Datum: centre line over the drive axle; x left, y rearward, mm.
- Chassis plate of a two-wheel robot car of up to 0.6 kg, indoors. 4,000 a year; holes change yearly.
- Drive units below: M3 at (±33.7, -24.4/-16.4). Tyres 66 x 26 at x ±72.5, axle 12.2 under the plate.
- Caster: M3 (±15, 108.5/131.5).
- Driver: M3 (±18.5, -28/9). Controller: M3 (16.6, 28.9), (-34.2, 44.1), (-34.2, 72.1), (17.8, 77.1).
- Cell holder: M3 (-5/27, 105.6/126.4), rear face y 138.
- Servo 12 x 22.5 through (0, -46.25), with 4 mm screw heads 28 apart along y; its plate: M3 (-18.5, -59.5/-39.5).
- Receiver: M2 (29.1/39.5, -56.5).
- Switch opening: 13 x 19.3 at (41, 24).
- Wires pass at (±26, -26), (-26.5, -47), (32, 86), (-7, 19); ties at (45, 86), (31, 46).
- Loads: 0.2 kg behind the holder; wall bumps, sensor face at y -77 looking ahead; it pans 90° each way about (0, -51.5), and its front corner then reaches y -84.

The hole pattern changes every year, so I cut the plate by laser from 3 mm acrylic; a new pattern is only a new drawing.

- **Outline.** Between the tyres it is 110 mm wide, 4.5 mm clear on each side. Ahead of them it widens to 156 mm, 5 mm clear of the treads. The rounded nose ends at y -85, 1 mm ahead of the furthest point that the sensor's corner reaches, so it takes the bump whichever way the sensor looks. A nose at y -76 would take over once the sensor had given 1 mm, but only while the sensor looks ahead: turned about 39°, the sensor's corner would stand 8 mm ahead of that nose and take the bump itself. The tail runs to y 146, which leaves an 8 mm edge behind the holder to clip the load to.
- **Openings.** M3 holes are 3.4 mm and M2 holes 2.4 mm. The servo window is 14 x 34 mm because the screw heads under the servo's plate need 32 mm. Wires get rounded slots and two 6 mm holes. Each tie has two holes 8 mm apart.
- **Strength.** All 0.8 kg at the middle of the 129 mm span between drive units and caster gives 253 N mm. Across the switch opening and a wire slot 87 mm of width remains, so the stress is 1.9 MPa.

The part in FreeCAD (millimetres):

```python
"""Deck."""

import FreeCAD as App
import Part
from FreeCAD import Vector
from math import cos, radians, sin

LEFT, RIGHT = 1, -1  # the robot's own sides; its nose points to -y
SIDES = (LEFT, RIGHT)
M3_CUT = 3.4
M2_CUT = 2.4
MOTOR_X = 45.5
CASE_W = 18.6
BOLT_X = 20.4
BLOCK_T = 5
BLOCK_SCREW_PITCH = 8
BLOCK_X = MOTOR_X - CASE_W / 2 - BLOCK_T / 2
DECK_T, DECK_W, NOSE_Y, NOSE_R, WING_Y, WING_R = 3, 110, -85, 90, -36, 3  # the nose stays ahead of the sensor's corner as it pans
TAIL_Y, TAIL_R = 146, 12
SERVO_WINDOW, LEAD_SLOT, LEAD_SLOT_AT = (14, 34), (4.5, 10), (-26.5, -47)
WIRE_HOLE_D, WIRE_HOLE_X, WIRE_HOLE_Y = 6, 26, -26
SWITCH_AT, SWITCH_CUT = (41, 24), (13, 19.3)  # KCD1 rocker switch, inside the triangle of the wheels
HARNESS_SLOT, HARNESS_DOWN, HARNESS_UP = (10, 8), (32, 86), (-7, 19)  # the battery leads go under the deck and come up at the driver
TIE_ON_TOP = (45, 86)
TIE_BELOW = (31, 46)
TIE_PITCH = 8
PAN_Y = -51.5
SERVO_W = 12
SERVO_L = 22.5
SERVO_MID = (SERVO_L - SERVO_W) / 2
PLATE_SCREW_X, PLATE_SCREW_YS = -18.5, (-8, 12)
PITCH = 2.54
DRIVER_HOLES = 37
DRIVER_Y = -9.5
UNO_AT = (-2.5, 53)
UNO_HOLES = [(19.1, -24.1), (-31.7, -8.9), (-31.7, 19.1), (20.3, 24.1)]
RECEIVER_AT = (34.3, -50.5)
RECEIVER_HOLE_PITCH = 10.4
RECEIVER_HOLE_Y = -6
HOLDER_AT = (11, 116)
CELL_PITCH = 20.8
FOOT_PITCH = 32
CASTER_Y = 120
CASTER_HOLES = (30, 23)


def grid(across, along, x=0, y=0):
    return [(x + i * across / 2, y + j * along / 2) for j in (-1, 1) for i in (-1, 1)]


def row(ways, x=0, y=0, turn=0, pitch=PITCH):
    steps = [(k - (ways - 1) / 2) * pitch for k in range(ways)]
    return [(x + s * cos(radians(turn)), y + s * sin(radians(turn))) for s in steps]


def moved_by(points, x, y):
    return [(x + a, y + b) for a, b in points]


BLOCK_SCREWS = [p for s in SIDES for p in row(2, s * BLOCK_X, -BOLT_X, 90, BLOCK_SCREW_PITCH)]
PLATE_SCREWS = [(PLATE_SCREW_X, y) for y in PLATE_SCREW_YS]
DRIVER_PILLARS = grid(DRIVER_HOLES, DRIVER_HOLES, 0, DRIVER_Y)
UNO_PILLARS = moved_by(UNO_HOLES, *UNO_AT)
HOLDER_FEET = grid(FOOT_PITCH, CELL_PITCH)
HOLDER_PILLARS = moved_by(HOLDER_FEET, *HOLDER_AT)
TIE_HOLES = row(2, *TIE_ON_TOP, 90, TIE_PITCH) + row(2, *TIE_BELOW, 0, TIE_PITCH)
CASTER_PILLARS = grid(*CASTER_HOLES, 0, CASTER_Y)
RECEIVER_HOLES = row(2, 0, RECEIVER_HOLE_Y, 0, RECEIVER_HOLE_PITCH)
RECEIVER_SCREWS = moved_by(RECEIVER_HOLES, *RECEIVER_AT)


def deck_holes():
    """Round holes of the deck: diameter and places."""
    return [(M3_CUT, BLOCK_SCREWS + moved_by(PLATE_SCREWS, 0, PAN_Y) + DRIVER_PILLARS + UNO_PILLARS + HOLDER_PILLARS + CASTER_PILLARS + TIE_HOLES),
            (M2_CUT, RECEIVER_SCREWS),
            (WIRE_HOLE_D, [(s * WIRE_HOLE_X, WIRE_HOLE_Y) for s in SIDES])]


def upright_edges(shape):
    """Edges that run through the thickness of the deck."""
    return [e for e in shape.Edges if abs(e.CenterOfMass.z - DECK_T / 2) < 0.01]


def rounded_window(size, radius, at):
    """Cutter for a window with round corners, centred at a place on the deck."""
    box = Part.makeBox(size[0], size[1], DECK_T, Vector(at[0] - size[0] / 2, at[1] - size[1] / 2, 0))
    return box.makeFillet(radius, upright_edges(box))


nose = Part.makeCylinder(NOSE_R, DECK_T, Vector(0, NOSE_Y + NOSE_R, 0))
nose = nose.common(Part.makeBox(2 * NOSE_R, NOSE_R, DECK_T, Vector(-NOSE_R, WING_Y - NOSE_R, 0)))
body = Part.makeBox(DECK_W, TAIL_Y - WING_Y, DECK_T, Vector(-DECK_W / 2, WING_Y, 0))
deck = nose.fuse(body).removeSplitter()
deck = deck.makeFillet(WING_R, [e for e in upright_edges(deck) if abs(e.CenterOfMass.y - WING_Y) < 1])
deck = deck.makeFillet(TAIL_R, [e for e in upright_edges(deck) if abs(e.CenterOfMass.y - TAIL_Y) < 0.01])

cutters = [Part.makeCylinder(diameter / 2, DECK_T, Vector(x, y, 0))
           for diameter, places in deck_holes() for x, y in places]
cutters.append(rounded_window(SERVO_WINDOW, 2, (0, PAN_Y + SERVO_MID)))
cutters.append(rounded_window(LEAD_SLOT, 1.5, LEAD_SLOT_AT))
for place in (HARNESS_DOWN, HARNESS_UP):
    cutters.append(rounded_window(HARNESS_SLOT, 1.5, place))
cutters.append(rounded_window(SWITCH_CUT, 0.3, SWITCH_AT))

result = deck.cut(cutters)
Part.show(result)
```
